An inversion table's ankle lever carries a cross rod, on which the user hangs by the insteps. This part joins rod to lever.

- Lever: round tube, 25 mm diameter.
- Rod: 22 mm diameter, square to the lever, its axis 32 mm from the lever's axis. It passes through this part and is fixed there for good.
- The padded holders on the rod begin 10.5 mm to either side of the lever's centre plane, so this part must fit between them. Around the rod, each holder's end has a recess 26.2 mm in diameter, free to a depth of 3.5 mm, with a rubber ring behind.
- Load: 1,335 N on the rod, shared equally by two feet, pulling away from the lever at up to 36° to the line between the two axes.
- Bare feet and hands come near, so no open or sharp ends.
- Quantity: 10,000 a year.

A short piece of rectangular tube fits the gap: 20 mm wide between the holders, and 40 mm along the lever, the way the load leans. The wall is 2 mm.

The slanting part of the pull, 785 N, acts 19.5 mm above the lever's surface and makes 15 Nm. With 2,100 mm³ that is 7 MPa, and the straight pull adds about 5 MPa. S235 is ample, and it welds readily to both tubes.

One end is coped with a hole saw to sit on the 25 mm lever, which gives a close seam for the weld. A 22.25 mm hole through both broad walls takes the rod, which is welded in. The weld stands out into the holders' recesses, which have room for a 2 mm fillet. About 9 mm of wall remains on each side of the hole.

The post ends 55 mm from the lever's axis, 12 mm beyond the hole. A plastic plug closes the open end after powder coating.

CAD program (CadQuery, mm):

```python
"""Post."""

import cadquery as cq

WALL, CORNER = 2, 3  # of tubes that name no other
SLIP = 0.25  # a hole is so much wider than the tube or bar that goes through it
FLOOR_D = 38
ROD_D = 22
LEVER_D = 25
POST, POST_COPE, POST_L, ROD_OFF = (20, 40), 8.5, 55, 32  # its ends and the rod, from the lever's axis


def bar(w, h, r, start, end):
    return (
        cq.Workplane("XY", origin=(0, 0, start))
        .rect(w, h)
        .extrude(end - start)
        .edges("|Z")
        .fillet(r)
    )


def tube(w, h, start, end, wall=WALL, r=CORNER):
    return bar(w, h, r, start, end).cut(
        bar(w - 2 * wall, h - 2 * wall, r - wall, start, end)
    )


def bore(d, plane, z=0, length=2 * FLOOR_D):
    """A cutter along the plane's normal."""
    return cq.Workplane(plane, origin=(0, 0, z)).circle(d / 2).extrude(length / 2, both=True)


result = (
    tube(*POST, POST_COPE, POST_L)
    .cut(bore(LEVER_D, "XZ"))
    .cut(bore(ROD_D + SLIP, "YZ", ROD_OFF))
)
```
